- A translucent brim round the roof of an autonomous sweeper. It carries a light strip that shows people the vehicle is active, and sheds rain past the roof's edge.
- Datum: X forward from the rear axle, Y from the middle line, Z from the floor.
- Roof's upper face: z = 1345 - (x + 100)² / 21,000 - y² / 7,400.
- Roof's edge: y = ±400 at x = -352, ±414 at x = 250, about ±254 at x = 950, closing in a curve at x = 1030. The brim is bonded on top of it.
- Light strip: 9 mm wide and 2 mm thick, stuck under the brim, 3 to 12 mm outside the roof's edge.
- The rear edge of the roof stays open.
- Sun, rain, branches, -10 to 40 °C.
- One per vehicle, 100 a year.

Light has to pass through, and branches will strike the edge, so the material is polycarbonate, 4 mm thick. The sheet must have a UV-protected face, formed outward, or the sun will yellow it and make it brittle. The piece is 1.44 m long and 0.93 m wide. At 100 a year a forming mould pays where an injection tool wouldn't.

It is formed as one shallow lid and routed to a U that is open at the rear. One sheet gives a brim without joints in front of the light.

The underside follows the roof's crown. It laps the roof by about 32 to 36 mm at the sides and 43 mm at the nose, which is the glue face. The brim reaches 40 to 55 mm past the roof's edge in all, turned-down rim included. Before the fold starts, the underside stays flat for about 15 mm at the narrowest, near x = 250. The strip ends 12 mm out, so it has a flat place to stick, with about 3 mm to spare there.

The rim then turns down at 45 degrees, by about 10 mm at the rear and 15 to 25 mm further forward. This stiffens the free edge and makes water drip clear. The fold has a radius of 22 mm outside, which keeps the sheet from thinning sharply there.

CAD program (build123d, mm):

```python
"""Visor."""

import math
from functools import cache
from build123d import *

WALL, BLEND = 4, 22
ROOF_TOP, ROOF_AXIS, ROOF_R, ROOF_CAMBER = 1345, -100, 10500, 3700
RIM_PLAN = [(-352, 442, 12), (250, 474, 3000), (1000, 380, 330), (1100, 0, 480)]
RIM_INNER = [(-352, 364), (250, 394, 3000), (915, 306, 260), (1002, 0, 380)]


def outline(corners, inset=0.0):
    """A face in XY through corners (u, v) or (u, v, radius), moved in all round by inset."""
    points, ends = [Vector(c[0], c[1]) for c in corners], []
    way = math.copysign(1, sum(points[k - 1].cross(p).Z for k, p in enumerate(points)))
    for k, (p, c) in enumerate(zip(points, corners)):
        a, b = (p - points[k - 1]).normalized(), (points[(k + 1) % len(points)] - p).normalized()
        turn = math.atan2(a.cross(b).Z, a.dot(b))
        na, nb = (Vector(-v.Y, v.X) * way for v in (a, b))
        p = p + (na + nb) * (inset / (1 + na.dot(nb)))
        radius = c[2] - inset * math.copysign(1, turn * way) if len(c) > 2 and c[2] else 0
        reach = max(radius, 0) * math.tan(abs(turn) / 2)
        ends.append((p - a * reach, a, p + b * reach))
    edges = []
    for k, (start, heading, end) in enumerate(ends):
        if (start - ends[k - 1][2]).length > 1e-6:
            edges.append(Edge.make_line(ends[k - 1][2], start))
        if (end - start).length > 1e-6:
            edges.append(Edge.make_tangent_arc(start, heading, end))
    face = Face(Wire(edges))
    return face if face.normal_at().Z > 0 else -face


def both(half, axis=1):
    """The corners of one half, then their mirror images; a last corner on the middle line stands once."""
    return [*half, *((*c[:axis], -c[axis], *c[axis + 1:]) for c in reversed(half) if c[axis])]


def blended(body, t, way, radius=BLEND):
    """Rounds the creases that face along way, t under the skin; a negative radius fills valleys."""
    def sharp(edge):
        normals = [face.normal_at(edge @ 0.5) for face in body.faces() if any(edge.is_same(e) for e in face.edges())]
        return len(normals) == 2 and min(n.dot(Vector(way)) for n in normals) > 0.04 and 15 < normals[0].get_angle(normals[1]) < 75

    return body.fillet(abs(radius - t), body.edges().filter_by(sharp)) if t < WALL + 1 else body


def roof_z(x, y=0):
    return ROOF_TOP - (x - ROOF_AXIS) ** 2 / (2 * ROOF_R) - y * y / (2 * ROOF_CAMBER)


@cache
def roof_body(t=0):
    """All that lies t under the roof's crown."""
    grid = [[Vector(x, y, roof_z(x, y) - t) for y in range(-600, 601, 150)] for x in range(-700, 1301, 250)]
    return Solid.extrude(Face.make_surface_from_array_of_points(grid), (0, 0, t - 250))


@cache
def rim_body(t=0):
    """The visor lies on the roof and turns down at 45 degrees all round."""
    level = Plane(origin=(400, 0, 1287), x_dir=(1, 0, -0.033), z_dir=(0.033, 0, 1))
    plan = [(x - 400, *c) for x, *c in both([(-520, 434, 0), *RIM_PLAN[1:]])]
    slope = t * math.sqrt(2)
    cone = Solid.make_loft([(level.offset(h) * outline(plan, h + slope)).outer_wire() for h in (-110, 75)], ruled=True)
    return blended((cone & roof_body(t - WALL)).solid(), t, (0, 0, 1))


def rim_trim():
    return outline([*both(RIM_PLAN), *reversed(both(RIM_INNER))])


body = rim_body
trim = rim_trim()
plane = Plane.XY
start = 1240
end = 1400

with BuildPart() as part:
    add(body(0))
    extrude(plane.offset(start) * trim, end - start, dir=plane.z_dir, mode=Mode.INTERSECT)
    add(body(WALL), mode=Mode.SUBTRACT)

result = part.part
```
